The sweeping roller of a floor robot is driven at one end; this plug carries the other. Measure along the axis from the end of the roller's core, outward positive. The ABS core is made of two halves that close round a square socket 6.6 wide and 9 deep. Across two opposite sides of the socket runs a rib 1.5 wide and 0.5 high, centred at -5. A ball bearing, 3 x 10 x 4, starts at 5.5; its inner ring is 5.2 across. It sits on a steel pin 3 mm thick that reaches from -2.5 to 9.5. The roller turns at 1,200 rpm, and a cord wound round it can pull with 38 N at this end. A year's supply is 100,000.

The plug has to stay in a core that it cannot be glued or welded to with any trust, since acetal bonds poorly to ABS. The two ribs do it: they drop into notches in the stem, with the draft about 1.9 mm wide and 0.6 deep, as the halves close. I still choose acetal, because it grips the pressed pin for long without cracking.

The stem is a square of 6.58 mm, 8.5 long, so it cannot turn in the socket. The cord's 38 N acts at the bearing's middle, 7.5 mm out from the core; even on the notched stem, about 5.2 mm high there, that is at most about 11 MPa.

The pin is pressed 6.5 mm deep into a 2.92 mm hole, with a wider hole behind it. Outside the core a collar 12 mm across covers the socket, cored out by a ring groove to keep the walls even. It ends in a nose 4.8 mm across, which touches only the bearing's inner ring.

CAD program (build123d, mm):

```python
"""Idle plug."""

import math
from build123d import *

DRAFT = 0.6
PLAY = 0.25  # between mouldings
SIDES, ORIGIN = (1, -1), [(0, 0)]  # left and right
ROLLER_X = 3
ROLLER_L = 137
PLUG_D = 12
PLUG_STEM = 6.6
PLUG_DEPTH = 9
PLUG_RIB_AT, PLUG_RIB_W, PLUG_RIB_H = 5, 1.5, 0.5  # across each socket of the core, between two tufts
END_CAP_X = (77, 82.5)
END_BEARING = (3, 10, 4)


def rect(x0, x1, y0, y1, radius=0):
    with BuildSketch() as sketch:
        with Locations(((x0 + x1) / 2, (y0 + y1) / 2)):
            if radius:
                RectangleRounded(abs(x1 - x0), abs(y1 - y0), radius)
            else:
                Rectangle(abs(x1 - x0), abs(y1 - y0))
    return sketch.sketch


def discs(points, diameter):
    with BuildSketch() as sketch:
        with Locations(*points):
            Circle(diameter / 2)
    return sketch.sketch


def poly(points, grow=0, radius=0):
    area = sum(a[0] * b[1] - a[1] * b[0] for a, b in zip(points, [*points[1:], points[0]]))
    with BuildSketch() as sketch:
        Polygon(*(points if area > 0 else points[::-1]), align=None)
        if grow:
            offset(amount=grow, kind=Kind.INTERSECTION)
        if radius:
            fillet(sketch.vertices(), radius)
    return sketch.sketch


def drafted(sketch, z0, z1, draft=DRAFT):
    """The sketch at z0, drawn out to z1; it narrows on the way by the draft."""
    solids = []
    for face in sketch.faces():
        solid = Solid.extrude(face.moved(Location((0, 0, z0))), (0, 0, z1 - z0))
        if draft:
            walls = [wall for wall in solid.faces() if abs(wall.normal_at().Z) < 0.1]
            solid = solid.draft(walls, Plane((0, 0, z0), z_dir=(0, 0, z1 - z0)), draft)
        solids.append(solid)
    return solids[0] if len(solids) == 1 else Compound(solids)


def crosswise(sketch, x0, x1, draft=0):
    """A sketch in y and z, drawn out along x."""
    return drafted(sketch, x0, x1, draft).moved(Location(Plane.YZ))


def turned(profile):
    """A profile in radius and z, revolved about z."""
    return Solid.revolve(profile.face().moved(Location(Plane.XZ)), 360, Axis.Z)


def pilot_holes(points, diameter, mouth, floor, draft=DRAFT):
    """Holes for screws and pins, each with a lead-in; the diameter holds at half the depth."""
    radius, lead, taper = diameter / 2, math.copysign(0.3, floor - mouth), abs(floor - mouth) / 2 * math.tan(math.radians(draft))
    hole = turned(poly([(0, mouth), (radius + 0.3, mouth), (radius + taper, mouth + lead), (radius - taper, floor), (0, floor)]))
    return Compound([hole.moved(Location(at)) for at in points])


def pad(sketch, z0, z1, draft=DRAFT):
    add(drafted(sketch, z0, z1, draft))


def pocket(sketch, z0, z1, draft=DRAFT):
    add(drafted(sketch, z0, z1, draft), mode=Mode.SUBTRACT)


def bosses(points, diameter, z0, z1, draft=DRAFT):
    pad(discs(points, diameter), z0, z1, draft)


def holes(points, diameter, z0, z1, draft=0):
    pocket(discs(points, diameter), z0, z1, draft)


def seats(points, diameter, mouth, floor):
    """Short, straight holes that grip a pin or a bush, or run on one."""
    add(pilot_holes(points, diameter, mouth, floor, 0), mode=Mode.SUBTRACT)


def square(size):
    return rect(-size / 2, size / 2, -size / 2, size / 2, 0.4)


def plug_notches():
    """Across two flats of a plug's stem, for the core's ribs."""
    floor, half = PLUG_STEM / 2 - PLUG_RIB_H - PLAY, PLUG_RIB_W / 2 + PLAY
    return [crosswise(rect(side * floor, side * PLUG_STEM, -PLUG_RIB_AT - half, -PLUG_RIB_AT + half), -PLUG_STEM, PLUG_STEM, DRAFT) for side in SIDES]


def end_plug(length):
    """A collar outside the core, which starts on z = 0, and a square stem inside it."""
    with BuildPart() as plug:
        bosses(ORIGIN, PLUG_D, 0, length)
        pad(square(PLUG_STEM - 0.02), 0, 0.5 - PLUG_DEPTH)
        add(plug_notches(), mode=Mode.SUBTRACT)
    return plug.part


length = END_CAP_X[0] - ROLLER_X - ROLLER_L / 2
with BuildPart() as plug:
    add(end_plug(length - 0.7))
    bosses(ORIGIN, 4.8, length - 0.7, length)
    pocket(discs(ORIGIN, PLUG_D - 3) - discs(ORIGIN, 6.4), length - 0.7, 1.8)
    seats(ORIGIN, END_BEARING[0] - 0.08, length, length - 6.5)
    holes(ORIGIN, END_BEARING[0] + 0.5, 0.5 - PLUG_DEPTH, length - 6.5, DRAFT)

result = plug.part
```
